Needed at 3,000 a year: the clear element of a vacuum viewport, passing 250 to 4,000 nm and holding 1 bar of air against ultra-high vacuum through repeated 400 °C bakes. It drops into a thin metal cup that grows 5 ppm/K; from the cup's inner floor as datum, the bore is 38.8 mm, the corner between floor and wall has a 0.9 mm radius, and a 0.1 mm silver-copper foil, melted at 780 °C, joins the two on a band from 33 to 36 mm diameter, with the air pressing the joint together.

The wavelength range rules out borosilicate, and silica fades before 4,000 nm. Sapphire covers it, survives the braze and grows about 6 ppm/K, close to the cup.

It is a plain disc, cored and sliced from crystal, then ground and polished. At 38.5 mm it clears the cup's wall by 0.15 mm all round, so the cup centres it without squeezing it.

Thickness is 1.5 mm. Taken as simply supported at the band's 36 mm outer edge, the stress is 1.23 × 0.1013 × (18/1.5)² = 18 MPa, well under the 45 MPa I allow.

Both edges have 0.5 mm chamfers. They resist chipping, and on the floor side the chamfer clears the cup's corner radius by about 0.06 mm when centred; a square edge would ride up on it. The flat face still runs out to 37.5 mm, 0.75 mm beyond the braze. The band is metallised, since the filler does not wet bare sapphire.

The part in build123d (millimetres):

```python
"""Window. A polished disc; its vacuum face lies on z = 0.

The foil holds that face 0.1 mm off the inner floor of the cup (here the sleeve); the disc runs to -z, away from the floor.
"""

from build123d import *

SLEEVE_D = 39.4
SLEEVE_T = 0.3
SLEEVE_BORE_D = SLEEVE_D - 2 * SLEEVE_T
WINDOW_D = SLEEVE_BORE_D - 0.3  # the sleeve centres it
WINDOW_T = 1.5
WINDOW_CHAMFER = 0.5  # clears the sleeve's corner

with BuildPart() as window:
    with BuildSketch():
        Circle(WINDOW_D / 2)
    extrude(amount=-WINDOW_T)
    chamfer(window.edges().filter_by(GeomType.CIRCLE), WINDOW_CHAMFER)

result = window.part
```
